A lithium pack of 1.19 kg, 74 across and 141 long, must slide in and out of an underwater housing for charging, without tools, and stay upright in use. Measured along the axis from the pack's middle, aft positive: the 80.14 mm bore runs between flanges ending at −80.9 and 180.9, both with 62 mm openings; the rear flange comes out of the tube to let the pack through. The front flange has a notch 20 across, 25 below the axis and 7 deep. A flat cover closes the front at −105.9; soft foam 6 thick, squeezed to 4.5, may take up play there and ahead of the pack. Behind the pack, on 25 mm leads, hangs a socket 37 wide, 17 high and 48 long, its mouth at 143.5. Two 3.7 mm holes cross it, 19.1 apart, at 115.5. It must resist plugging, and fingers must reach the plug. 50 a year.

I make this a sled that fills the space between the flanges but for 2 mm, and the foam takes up that play. One sintered PA12 piece replaces several brackets at 50 a year.

It is 79.5 across in the 80.14 bore and holds the pack in a trough of 37.3 radius. The lips end 9 above the axis, where the opening is 72.4 wide, so each must spring 0.8 for the pack to snap in. They stop 30 short of each bulkhead, because lips joined to the bulkheads couldn't bend.

In front, a lug of 19.4 enters the notch by 6 and keeps the pack upright; a 4 mm chamfer helps it in. A hollow post 22 across ends at −101.4 and leaves 4.5 for the squeezed foam.

The socket lies in a pocket 37.6 wide. Two holes of 3.3, 8 deep, take steel pins that stand up into it and carry the plugging force. Behind the pins the sled is cut down to the socket's underside, so finger and thumb reach the plug.

The part in FreeCAD (millimetres):

```python
"""Pack cradle. A sled from flange to flange. The pack snaps in from above between its bulkheads, its socket drops onto two pins, and a finger draws it out by the lip at its tail."""

import FreeCAD as App
import Part
from FreeCAD import Vector

SIDES = (1, -1)
Y = Vector(0, 1, 0)
Z = Vector(0, 0, 1)
PACK_BORE, PACK_OPENING = 80.14, 62
TUBE_L = 300
PLUG_L = 19.1
RIM_L = 7.9
CAP_PILOT = 2
PRINT_PLAY = 0.3
BATTERY_R, BATTERY_L = 37, 141
PACK_LEAD_L = 25
BATTERY_SOCKET = 48
SOCKET_FACE = (37, 17)
SOCKET_HOLE_PITCH = 19.1
SOCKET_MOUTH = BATTERY_L / 2 + PACK_LEAD_L + BATTERY_SOCKET
SOCKET_SEAT_Z, SOCKET_SEAT_W, SOCKET_PIN = SOCKET_MOUTH - 28, 12, (3, 16)  # two pins, half in the cradle, take the force of plugging
SOCKET_HOLES = [Vector(s * SOCKET_HOLE_PITCH / 2, -SOCKET_FACE[1] / 2, SOCKET_SEAT_Z) for s in SIDES]
BATTERY_AHEAD = 50  # the pack lies forward in its tube to trim the bow down
CRADLE_WALL, CRADLE_LIP, CRADLE_PLAY, CRADLE_GAP = 4, 9, 0.3, 2
LIP_RELIEF = 30  # the lips end so far from each bulkhead, and are free to spring over the pack
NOTCH_AT, NOTCH_D, NOTCH_DEPTH, LUG_TAPER = (0, -25), 20, 7, 4  # in the flange's bore; the cradle's lug finds it and keeps the pack upright
PAD_RING = (3, 11)
BATTERY_PAD = 4.5
CRADLE_NOSE = BATTERY_AHEAD - TUBE_L / 2 - RIM_L + CAP_PILOT + BATTERY_PAD


def rod(radius, z0, z1, spot=(0, 0)):
    return Part.makeCylinder(radius, z1 - z0, Vector(spot[0], spot[1], z0))


def block(xs, ys, zs):
    return Part.makeBox(xs[1] - xs[0], ys[1] - ys[0], zs[1] - zs[0], Vector(xs[0], ys[0], zs[0]))


outer, half = PACK_BORE / 2 - CRADLE_PLAY, TUBE_L / 2 - PLUG_L
nose, tail, seat, back = BATTERY_AHEAD - half + CRADLE_GAP, BATTERY_AHEAD + half, -BATTERY_L / 2 - BATTERY_PAD, BATTERY_L / 2
across = (-PACK_BORE, PACK_BORE)

corners = [(0, nose), (outer - 2, nose), (outer, nose + 4), (outer, tail), (0, tail), (0, nose)]
profile = Part.Face(Part.makePolygon([Vector(x, 0, z) for x, z in corners]))
cradle = profile.revolve(Vector(0, 0, 0), Z, 360)

for z0, z1 in ((seat, back), (back + CRADLE_WALL, SOCKET_SEAT_Z - SOCKET_SEAT_W / 2), (SOCKET_SEAT_Z + SOCKET_SEAT_W / 2, tail - CRADLE_WALL)):
    cradle = cradle.cut(rod(BATTERY_R + CRADLE_PLAY, z0, z1))
for opening in ((seat, back), (back + CRADLE_WALL, tail)):
    cradle = cradle.cut(block(across, (CRADLE_LIP, PACK_BORE), opening))
for relief in ((seat, seat + LIP_RELIEF), (back - LIP_RELIEF, back)):
    cradle = cradle.cut(block(across, (0, PACK_BORE), relief))

cradle = cradle.fuse(rod(PAD_RING[1], CRADLE_NOSE, nose))  # its pad bears on the front cap
cradle = cradle.cut(rod(PAD_RING[0], CRADLE_NOSE, seat))

lug_r, lug_z = NOTCH_D / 2 - CRADLE_PLAY, nose - NOTCH_DEPTH - CRADLE_GAP / 2
lug_tip = Part.makeCone(lug_r - LUG_TAPER, lug_r, LUG_TAPER, Vector(NOTCH_AT[0], NOTCH_AT[1], lug_z))
lug = lug_tip.fuse(rod(lug_r, lug_z + LUG_TAPER, nose, NOTCH_AT))
cradle = cradle.fuse(lug).removeSplitter()

cradle = cradle.cut(rod(PACK_OPENING / 2, tail - CRADLE_WALL, tail))
x, y = SOCKET_FACE[0] / 2 + CRADLE_PLAY, SOCKET_FACE[1] / 2
cradle = cradle.cut(block((-x, x), (-y, PACK_BORE), (back, SOCKET_MOUTH)))  # keys the pack by its socket
cradle = cradle.cut(block(across, (-y, PACK_BORE), (SOCKET_SEAT_Z + SOCKET_SEAT_W / 2, tail)))  # finger and thumb reach the plug's sides
for start in SOCKET_HOLES:
    cradle = cradle.cut(Part.makeCylinder((SOCKET_PIN[0] + PRINT_PLAY) / 2, SOCKET_PIN[1] / 2, start, -Y))

result = cradle.removeSplitter()
Part.show(result)
```
